A toy's turntable is turned, and held still, by a worm drive. The worm is wanted here.

- Wheel: black acetal, 60 straight teeth, module 0.8, pressure angle 20°, 4 mm wide. Its axis is square to the worm's and 28 mm away.
- One turn of the worm moves the wheel by one tooth.
- Axle: steel, 2.0 mm.
- Thrust faces: two flanges, 5.6 mm across and 16.4 mm apart, centred on the wheel's axis. Leave some end play.
- Speed about 2,900 rpm, either way, greased.
- Thrust 6 N at most while driving. A cat batting the turntable's arm can put 56 N on the thread at standstill, and the drive should not run backwards.

100,000 a year.

The wheel's pitch diameter is 60 x 0.8 = 48 mm, so a 28 mm centre distance leaves the worm 8 mm. A single start then has a lead of 2.51 mm and a lead angle of 5.7°. That is shallow enough to hold a load while friction stays above about 0.1.

The wheel is acetal, so I choose PA6, which wears better against it than acetal would. The thread is 13 mm long because the wheel's teeth cross its pitch line over about 12.5 mm. Plain ends 5.4 mm across bring the worm to 16 mm and carry the thrust, with 0.2 mm of play at each side.

A moulded thread can't leave a two-part mould, and unscrewing it would be slow, so four side jaws form it. The bore is 1.94 mm, pressed on the axle and chamfered at both ends.

The part in build123d (millimetres):

```python
"""Worm."""

import math
from build123d import *

DRAFT = 0.6  # degrees, the default of boss(); the worm's bore and ends have no draft
PRESS_BORE = 1.94
MODULE = 0.8
PRESSURE_ANGLE = 20
WORM_D, WORM_L, WORM_THREAD_L, WORM_BACKLASH = 8.0, 16, 13, 0.18


def tan(angle):
    return math.tan(math.radians(angle))


def boss(d, root, tip, mode=Mode.ADD, draft=DRAFT):
    """A round feature along z, d across at its root and drafted toward its tip."""
    radii = (d / 2, d / 2 - abs(tip - root) * tan(draft))
    with Locations((0, 0, (root + tip) / 2)):
        Cone(*(radii if tip > root else radii[::-1]), abs(tip - root), mode=mode)


def plain(d, z0, z1, mode=Mode.ADD):
    """A pin, a pin hole or a low round step, without draft."""
    with Locations((0, 0, (z0 + z1) / 2)):
        Cylinder(d / 2, abs(z1 - z0), mode=mode)


def lead_in(d, z, way):
    """Chamfer at the mouth of a bore; way is +1 if the mouth looks up."""
    boss(d + 0.6, z, z - 0.4 * way, Mode.SUBTRACT, 45)


lead = math.pi * MODULE
root, tip = WORM_D / 2 - 1.25 * MODULE, WORM_D / 2 + MODULE
half = lambda r: lead / 4 + WORM_BACKLASH / 4 + (r - WORM_D / 2) * tan(PRESSURE_ANGLE)
with BuildPart() as groove:
    with BuildLine() as path:
        Helix(lead, lead, WORM_D / 2)
    with BuildSketch(Plane.XZ):
        Polygon((root, -half(root)), (tip + 0.2, -half(tip + 0.2)), (tip + 0.2, half(tip + 0.2)), (root, half(root)), align=None)
    sweep(path=path.wire(), is_frenet=True)
with BuildPart() as worm:
    with Locations(Rot(0, 0, 90)):
        plain(2 * tip, -WORM_THREAD_L / 2, WORM_THREAD_L / 2)
    for turn in range(-4, 4):
        add(Pos(0, 0, turn * lead) * groove.part, mode=Mode.SUBTRACT)
    for side in (-1, 1):
        with Locations(Rot(0, 0, 90)):
            plain(2 * root - 0.6, side * WORM_THREAD_L / 2, side * WORM_L / 2)
        lead_in(PRESS_BORE, side * WORM_L / 2, side)
    plain(PRESS_BORE, -WORM_L, WORM_L, Mode.SUBTRACT)

result = worm.part
```
